Soft cover for one wing of a steel valve handle, turned by wet fingers.

Positions are from the stem axis, heights from the underside of the handle's hub.

- Wing: zinc-plated strip, 3 mm thick and 19 mm wide, tip at 40 mm with R3 corners.
- It climbs at 50° between bends at 13.4 and 19.3 mm, then runs level with its underside at 7 mm.
- A 4 mm hole goes through it at 31 mm.
- A 13 mm nut on a 16 mm washer sits on the hub and needs room for a socket.
- Nothing may reach beyond 50 mm from the axis.
- Finger force: about 50 N across the wing in normal use. The cover must not slide off or turn.
- The maker has no dip-coating line.
- Two on each handle, 120,000 a year.

With no dip line, the cover is moulded straight onto the plated wing in TPE, both wings in one shot. That needs no glue and no fitting by hand.

The wall is 1.1 mm on the strip's faces and tip, which brings the tip to 41.1 mm. The cover starts at 17 mm, part way up the slope, so it wraps the upper bend as well as the level part and leaves the nut free for a socket. The bend resists sliding, and TPE that fills the 4 mm hole ties the upper and lower walls together.

The outer edges are rounded to 2 mm where the fingers press. The inner end finishes in a lip rounded to 0.5 mm; a feather edge would peel, and the steel of the mould needs a definite end to close on.

The model, in FreeCAD:

```python
"""Grip."""

from math import radians, tan
import FreeCAD as App
import Part
from FreeCAD import Vector

STRIP_T = 3.0
STRIP_W, SPAN, TIP_R = 19.0, 80.0, 3.0
CRANK_X, CRANK_ANGLE, RISE = 13.4, 50, 7.0  # CRANK_X: the lower bend, in the middle of the strip
BEND_R = (3.0, 4.5)  # inside the lower and the upper bend; the lower is not coined sharp
WING_X = CRANK_X + RISE / tan(radians(CRANK_ANGLE))
KEY_D, KEY_X = 4.0, 31.0  # a hole in each wing keys its grip
GRIP_WALL, GRIP_FROM, GRIP_EDGE, GRIP_LIP = 1.1, 17.0, 2.0, 0.5


def wing(wall=0.0):
    """Half of the handle, grown by `wall`."""
    reach = SPAN / 2 + wall
    bottom, top = -wall, STRIP_T + wall
    shift = (STRIP_T / 2 + wall) * tan(radians(CRANK_ANGLE / 2))
    inner = [r - wall for r in BEND_R]
    outer = [r + STRIP_T + wall for r in BEND_R]

    # The four corners of the crank, each with its bend radius
    under_low = (CRANK_X + shift, bottom)
    under_high = (WING_X + shift, bottom + RISE)
    over_high = (WING_X - shift, top + RISE)
    over_low = (CRANK_X - shift, top)
    bends = [
        (under_low, outer[0]),
        (under_high, inner[1]),
        (over_high, outer[1]),
        (over_low, inner[0]),
    ]

    outline = [
        (0, bottom),
        under_low,
        under_high,
        (reach, bottom + RISE),
        (reach, top + RISE),
        over_high,
        over_low,
        (0, top),
        (0, bottom),
    ]
    side = STRIP_W / 2 + wall
    profile = Part.makePolygon([Vector(x, -side, z) for x, z in outline])
    half = Part.Face(profile).extrude(Vector(0, 2 * side, 0))
    for (x, z), radius in bends:
        corner = Vector(x, 0, z)
        edge = min(half.Edges, key=lambda e: e.CenterOfMass.distanceToPoint(corner))
        half = half.makeFillet(radius, [edge])

    end_edges = [e for e in half.Edges if e.CenterOfMass.x > reach - 0.01]
    upright = [e for e in end_edges if abs(e.CenterOfMass.y) > side - 0.01]
    return half.makeFillet(TIP_R + wall, upright)


def grip_form():
    form = wing(GRIP_WALL)
    end_edges = [e for e in form.Edges if e.CenterOfMass.x > SPAN / 2 + GRIP_WALL - 0.01]
    level = [e for e in end_edges if abs(e.CenterOfMass.y) < 0.01]
    form = form.makeFillet(GRIP_EDGE, level)  # runs on round both rims
    inboard = Part.makeBox(GRIP_FROM, 2 * SPAN, 2 * SPAN, Vector(0, -SPAN, -SPAN))
    form = form.cut(inboard)
    mouth = min(form.Faces, key=lambda f: f.CenterOfMass.x)
    return form.makeFillet(GRIP_LIP, mouth.Edges)


# Moulded over the wing instead of dipped, so it ends in a rounded lip and not a feather edge
key_hole = Part.makeCylinder(KEY_D / 2, STRIP_T + RISE, Vector(KEY_X, 0, 0))
keyed_wing = wing().cut(key_hole)
result = grip_form().cut(keyed_wing)
Part.show(result)
```
